Behind the arms of a small quadcopter, two plates must be kept 6 mm apart (z 0 to 6) around a radio receiver 11 x 18 x 3.2 mm, centred at y 51 from the craft's middle. The lower plate ends near y 69, the upper at y 80. Two 1.6 mm thread-forming screws come up at x ±9.8, y 51. M2 screw heads, 3.8 mm across, need free passage on squares of 20 and 25.5 mm about y 50. M3 heads, 5.7 mm across and 1.65 mm high, hang under the upper plate at x ±10.2, y 74.6 and need a 2 mm key from below. The receiver's aerial, 4.3 mm thick and 26 mm long, lies crosswise at y 80, z 0.3, with a 1.1 mm coax from its middle. 2,000 a year.

One piece has to space the plates, leave many screws free and hold an aerial. Its holes run in two directions and its clips hang below the frame, so printing in PA12 avoids a mould with slides.

The body is an open frame, 6 mm high, whose rails follow the plates' edges and are about 2 mm wide. They thicken beside the receiver into bosses with 1.3 mm pilot holes for the thread-forming screws, leaving 15.6 mm between them for the 11 mm receiver. Round cuts 4.8 mm across clear the M2 heads.

At the rear a crossbar joins the rails. It is only 2.2 mm thick, so the coax passes beneath it.

Two clips reach back past the lower plate. Each has a 4.2 mm eye that grips the 4.3 mm aerial, which slides in from the side. The mouth is 2.2 mm: the coax passes, the aerial cannot drop out. Pockets in the clips take the M3 heads, with 2.8 mm holes for the key.

The part in build123d (millimetres):

```python
"""Tail spacer."""

import math
from build123d import *

ARM_T = 6
TAIL_X, TAIL_Y = 10.2, 74.6
VIDEO_Y, VIDEO_PATTERNS = 50, (20, 25.5)  # video unit standards 20 x 20 and 25.5 x 25.5, M2
WINDOW_Y = 51
COVER_SCREW_X = 9.8
RAIL = [(17.3, 38), (17.3, 41), (13.9, 44.6), (13.9, 55.4), (16.3, 58.3), (16.3, 66), (13.5, 69), (13.5, 71), (-1, 71, 0), (-1, 68, 0), (11, 68), (14.2, 65), (14.2, 59.3), (11.7, 56.3), (11.7, 53), (7.8, 53, 1.9), (7.8, 49, 1.9), (11.7, 49), (11.7, 43.7), (15, 40.2), (15, 37)]
CLIP = [(69.8, 0, 0), (74.5, -3.8), (78.8, -4.8), (83.3, -3.3), (84.7, 0), (84.7, 5), (82.7, 9), (80.6, 9, 0.4), (80.6, ARM_T, 0), (69.8, ARM_T, 0)]
CLIP_X = (9.5, 13.8)
CLIP_EYE, CLIP_EYE_D, CLIP_MOUTH = (80, 0.3), 4.2, 2.2  # the aerial slides in from the side; only its coax passes the mouth
CLIP_HOLES = [((75, 0.8), 1.8), ((70.9, 2.6), 2.4)]
CROSSBAR_T = 2.2
VIDEO_HEAD_ROOM = 4.8  # for the heads of the video unit's M2 screws
HEAD_ROOM, KEY_WAY = (6, 1.9), 2.8  # for the tail standoffs' screws and their key
COVER_PILOT = 1.3
UP = (Align.CENTER, Align.CENTER, Align.MIN)
QUARTERS = [(1, 1), (-1, 1), (-1, -1), (1, -1)]


def outline(corners, radius=0.0):
    """A face in XY through the corners, each rounded by its own radius or the general one."""
    if sum(a[0] * b[1] - a[1] * b[0] for a, b in zip(corners, [*corners[1:], corners[0]])) < 0:
        corners = corners[::-1]
    points, bends = [Vector(c[0], c[1]) for c in corners], []
    for k, corner in enumerate(corners):
        here, r = points[k], corner[2] if len(corner) > 2 else radius
        back, on = (points[k - 1] - here).normalized(), (points[(k + 1) % len(points)] - here).normalized()
        half = math.radians(back.get_angle(on)) / 2
        run = r / math.tan(half)
        bends.append((here + back * run, here + (back + on).normalized() * (r / math.sin(half) - r), here + on * run) if run > 1e-3 else (here,))
    edges = []
    for bend, following in zip(bends, bends[1:] + bends[:1]):
        if len(bend) == 3:
            edges.append(Edge.make_three_point_arc(*bend))
        edges.append(Edge.make_line(bend[-1], following[0]))
    return Face(Wire(edges))


def side_view(corners, x, radius=0.0):
    return Plane.YZ.offset(x) * outline(corners, radius)


def four(x, y, about=0):
    return [(i * x, about + j * y) for i, j in QUARTERS]


VIDEO_HOLES = [p for size in VIDEO_PATTERNS for p in four(size / 2, size / 2, VIDEO_Y)]

y, z = CLIP_EYE
with BuildPart() as frame:
    extrude(outline(RAIL, 0.6), ARM_T)
    with Locations((0, RAIL[8][1], 0)):  # the coax passes under the crossbar
        Box(2 * CLIP_X[0], 8, ARM_T - CROSSBAR_T, align=UP, mode=Mode.SUBTRACT)
    with Locations(VIDEO_HOLES):
        Cylinder(VIDEO_HEAD_ROOM / 2, ARM_T, align=UP, mode=Mode.SUBTRACT)
    extrude(side_view(CLIP, CLIP_X[0], 1), CLIP_X[1] - CLIP_X[0])
    with BuildSketch(Plane.YZ):  # clip for the receiver's aerial, and holes for ties
        with Locations(CLIP_EYE):
            Circle(CLIP_EYE_D / 2)
        Polygon((y - CLIP_MOUTH / 2, z), (y - CLIP_MOUTH / 2, z - 3), (y - CLIP_MOUTH, z - 6), (y + CLIP_MOUTH, z - 6), (y + CLIP_MOUTH / 2, z - 3), (y + CLIP_MOUTH / 2, z), align=None)
        for place, d in CLIP_HOLES:
            with Locations(place):
                Circle(d / 2)
    extrude(amount=20, mode=Mode.SUBTRACT)
    with Locations((TAIL_X, TAIL_Y, ARM_T)):
        CounterBoreHole(KEY_WAY / 2, HEAD_ROOM[0] / 2, HEAD_ROOM[1], 12)
    with Locations((COVER_SCREW_X, WINDOW_Y, ARM_T)):
        Hole(COVER_PILOT / 2)
    mirror(about=Plane.YZ)

result = frame.part
```
